A prosthetic thumb swings across the palm on this part, which also holds its drive. The origin is on the swing axis, in the gear's mid-plane; x points to the back of the hand, y to the fingertips along the axis, z to the thumb side.

- The thumb's root, with its gear, fills y = -16.1 to 2 and sweeps a 6.6 mm radius; the gear sweeps 6.8 mm. Below y = -5.7 the root also reaches out past this radius to carry the thumb, and swings with it from +z to -x. It turns on a 4 mm pin in flanged bushes, 5.5 mm outside with 0.3 mm flanges. Its end stops need a face at x = 4.2.
- A worm lies along z at x = 9. Its bushes need a 7.5 mm bore from z = -7 to 6.5, and 7.3 mm from there to z = 7, where the front one is relieved. The rear one has a flange, 8.4 mm across and 0.7 mm thick, that needs a shoulder at z = -7. Behind it a gearmotor, 12 × 33 mm, screws in by an M9 × 0.5 nose, which clamps this flange; the motor's own shoulder is at z = -10.7.
- The chassis face is x = 2. A rib on it, 4.4 mm wide, 13.6 mm long and 1.5 mm high, starts at z = -24 on y = -15.5. M2 screws come at (y, z) = (-15.5, -13.5), (-15.5, -20.5) and (-9.8, -17).
- A circuit board lies at x = 17.

Load: 3 Nm about the swing axis, or tilting it. 300 a year.

Gear and worm only mesh well if their axes stay 9 mm apart, so one piece carries both. It is milled from 7075-T6 and anodised black.

Two arms hold the pin. The upper is 2.85 mm thick and the lower 3 mm, with 18.8 mm between them: the root, two bush flanges and 0.05 mm of play at each end. A tilting moment of 3 Nm puts 3 Nm / 20.1 mm = 149 N on each bush.

Between the arms the metal is cut back to a spine at z = -7.2, clear of the root's 6.6 mm sweep. The room for the gear ends in a flat floor at x = 4.2, which serves as the stop.

The worm's thrust, 3 Nm / 5.6 mm = 536 N, meets the gear's equal push on the pin within this piece, so the foot passes on the 3 Nm to the chassis, and not the thrust. The foot has a groove that fits over the rib with 0.1 mm of play, and three blind M2 threads, 6.5 mm deep. The foot's top stays 0.6 mm below the motor, and the housing ends at x = 14.3, under the board.

The part in FreeCAD (millimetres):

```python
"""Thumb bracket."""

import math
import FreeCAD as App
import Part
from FreeCAD import Vector

KNUCKLE_X = -9
SWING_AXIS = (-16, -14)
SWING_Z = 44  # level of the swing wheel
THUMB_Z = 33.7
CENTRES = 9
WHEEL_FACE = 4
WORM_ROOM = 9
WORM_BUSH_D = 7.5
WORM_BUSH_LENGTH = 2.5
WORM_BUSH_END = WORM_ROOM / 2 + WORM_BUSH_LENGTH
UNREAMED, UNREAMED_D = 0.5, 7.3  # the floor of the bore stays as drilled; the front bush is relieved there
MOTOR_FACE = 10.5  # wheel axis to the housing's rear face
MOTOR_THREAD = 9
MOTOR_PITCH = 0.5
MOTOR_THREAD_DEPTH = 2.7
HOUSING_NOSE = 8.3
HOUSING_TOP = 14.3
HOUSING_FLOOR = 4
SLOT_HALF = 2.2
WHEEL_ROOM, MESH_HALF, MESH_DEPTH = 7.8, 6.6, 7.1
CORNER = 1.6
DEEP_CORNER = 4.1
BUSH_SEAT = 5.5
BUSH_FLANGE = 0.3
RIB_WIDTH, RIB_HEIGHT, RIB_LENGTH, RIB_PLAY = 4.4, 1.5, 13.6, 0.1
FOOT_UNDER = -5
ROOT_HUB_R = 4.2
ROOT_UNDER = -5.8
SWING_HALF, SWING_FLOOR = 5.2, 4.2
SWING_EAR = WHEEL_FACE / 2 + BUSH_FLANGE + 0.05
SWING_ARM = THUMB_Z + ROOT_UNDER - SWING_Z - BUSH_FLANGE - 0.05
SWING_ARM_T, SWING_SPINE, SWING_FOOT_END, SWING_FOOT_TOP = 3, -7.2, -24, -6.6
SWING_RIB, SWING_THREAD = -15.5, 6.5
SWING_SCREWS = ((SWING_RIB, -13.5), (SWING_RIB, -20.5), (-9.8, -17))  # y, z
CHASSIS_X = KNUCKLE_X + FOOT_UNDER
SWING_SEAT = CHASSIS_X - SWING_AXIS[0]
YZ = App.Rotation(Vector(1, 1, 1), 120)  # x, y, z go to y, z, x
ZX = App.Rotation(Vector(1, 1, 1), -120)  # x, y, z go to z, x, y


def belt(*wheels):
    """The face inside a belt that runs anticlockwise round wheels (x, y, radius); it passes inside those of negative radius."""
    runs = []
    for (x0, y0, r0), (x1, y1, r1) in zip(wheels, wheels[1:] + wheels[:1]):
        way = math.atan2(y1 - y0, x1 - x0) - math.asin((r1 - r0) / math.hypot(x1 - x0, y1 - y0))
        out = Vector(math.sin(way), -math.cos(way), 0)
        runs.append((Vector(x0, y0, 0) + out * r0, Vector(x1, y1, 0) + out * r1, out))
    edges = []
    for (start, end, out), (onward, _, out_next), (x, y, r) in zip(runs, runs[1:] + runs[:1], wheels[1:] + wheels[:1]):
        edges.append(Part.LineSegment(start, end).toShape())
        if r:
            middle = Vector(x, y, 0) + (out + out_next).normalize() * r
            edges.append(Part.Arc(end, middle, onward).toShape())
    return Part.Face(Part.Wire(edges))


def outline(*corners):
    """The face inside an anticlockwise polygon of corners (x, y) or (x, y, radius)."""
    wheels = []
    for a, b, c in zip(corners[-1:] + corners[:-1], corners, corners[1:] + corners[:1]):
        here, radius = Vector(b[0], b[1], 0), b[2] if len(b) > 2 else 0
        back, on = (Vector(a[0], a[1], 0) - here).normalize(), (Vector(c[0], c[1], 0) - here).normalize()
        centre = here + (back + on) * (radius / on.cross(back).Length)
        wheels.append((centre.x, centre.y, math.copysign(radius, on.cross(back).z)))
    return belt(*wheels)


def prism(face, plane, start, end):
    """A face laid on a plane and drawn out along its normal."""
    solid = face.extrude(Vector(0, 0, end - start))
    solid.Placement = App.Placement(plane.multVec(Vector(0, 0, start)), plane)
    return solid


def lathed(*corners):
    """An anticlockwise outline of (radius, z) turned about z."""
    solid = outline(*corners).revolve(Vector(0, 0, 0), Vector(0, 1, 0), 360)
    return solid.rotated(Vector(0, 0, 0), Vector(1, 0, 0), 90)


def blind_m2(depth):
    """A tapped hole that goes down from z = 0, drilled three pitches deeper than its thread."""
    return lathed((0, -depth - 1.5), (0.8, -depth - 1.2), (0.8, -depth), (1, -depth), (1, 0), (0, 0))


def worm_bore():
    """The bushes' seat, the rear bush's shoulder and the motor's thread, cut from behind."""
    seat, reamed, core, tapped = WORM_BUSH_D / 2, WORM_BUSH_END - UNREAMED, (MOTOR_THREAD - MOTOR_PITCH) / 2, MOTOR_THREAD_DEPTH - MOTOR_FACE
    return lathed(
        (0, -MOTOR_FACE), (MOTOR_THREAD / 2, -MOTOR_FACE), (MOTOR_THREAD / 2, tapped), (core, tapped), (core, -WORM_BUSH_END), (seat, -WORM_BUSH_END),
        (seat, reamed), (UNREAMED_D / 2, reamed), (UNREAMED_D / 2, WORM_BUSH_END), (0, WORM_BUSH_END)).translated(Vector(CENTRES, 0, 0))


def rib_groove():
    """Room for a rib of the chassis in a foot that stands on x = 0 and ends at z = 0."""
    half, end = (RIB_WIDTH + RIB_PLAY) / 2, RIB_LENGTH + 0.4
    return prism(outline((-half, -1), (half, -1), (half, end, CORNER), (-half, end, CORNER)), YZ, 0, RIB_HEIGHT + 0.1)


def mesh_window(half=SLOT_HALF):
    """Where the wheel reaches into the worm's bore."""
    return prism(outline(*((y * half, z * MESH_HALF, CORNER) for y, z in ((-1, -1), (1, -1), (1, 1), (-1, 1)))), YZ, 0, MESH_DEPTH)


SWING_FOOT_RIB = Vector(SWING_SEAT, SWING_RIB, SWING_FOOT_END)

seat, top, under = SWING_SEAT, HOUSING_TOP, SWING_ARM - SWING_ARM_T
plan = belt((0, 0, ROOT_HUB_R), (HOUSING_NOSE, HOUSING_FLOOR, 0), (HOUSING_NOSE - 2, top - 2, 2), (SWING_FOOT_END, top, 0), (SWING_FOOT_END, seat, 0),
            (-9.2, seat - DEEP_CORNER, -DEEP_CORNER))
bracket = prism(plan, ZX, under, SWING_HALF)
# Seen from the back, as (y, z): the motor's place, and the room in which the root swings
motor_room = outline((SWING_FOOT_TOP, -30), (10, -30), (10, -MOTOR_FACE), (SWING_FOOT_TOP, -MOTOR_FACE, 0))
root_room = outline((SWING_ARM, SWING_SPINE, CORNER), (-SWING_HALF, SWING_SPINE, CORNER), (-SWING_HALF, 15), (SWING_ARM, 15))
wheel_room = outline((-10, -WHEEL_ROOM, CORNER), (SWING_EAR, -WHEEL_ROOM, CORNER), (SWING_EAR, 15), (-10, 15))
for room in (prism(motor_room, YZ, -10, 20), prism(root_room, YZ, -10, 20), prism(wheel_room, YZ, -10, SWING_FLOOR)):
    bracket = bracket.cut(room)
arm = belt((0, 0, ROOT_HUB_R), (SWING_SPINE, top - 2, 0), (SWING_SPINE - 2, top - 2, 0), (SWING_SPINE - 2, -6, 0))
around = outline((SWING_SPINE, -6), (15, -6), (15, top + 1), (SWING_SPINE, top + 1))
bracket = bracket.cut(prism(around, ZX, under, SWING_ARM).cut(prism(arm, ZX, under, SWING_ARM)))
bracket = bracket.removeSplitter()
for tool in (mesh_window(), worm_bore(), rib_groove().translated(SWING_FOOT_RIB)):
    bracket = bracket.cut(tool)
bracket = bracket.cut(Part.makeCylinder(BUSH_SEAT / 2, 50, Vector(0, -25, 0), Vector(0, 1, 0)))
for y, z in SWING_SCREWS:
    screw = blind_m2(SWING_THREAD).rotated(Vector(0, 0, 0), Vector(0, 1, 0), -90)
    bracket = bracket.cut(screw.translated(Vector(seat, y, z)))

result = bracket.removeSplitter()
Part.show(result)
```
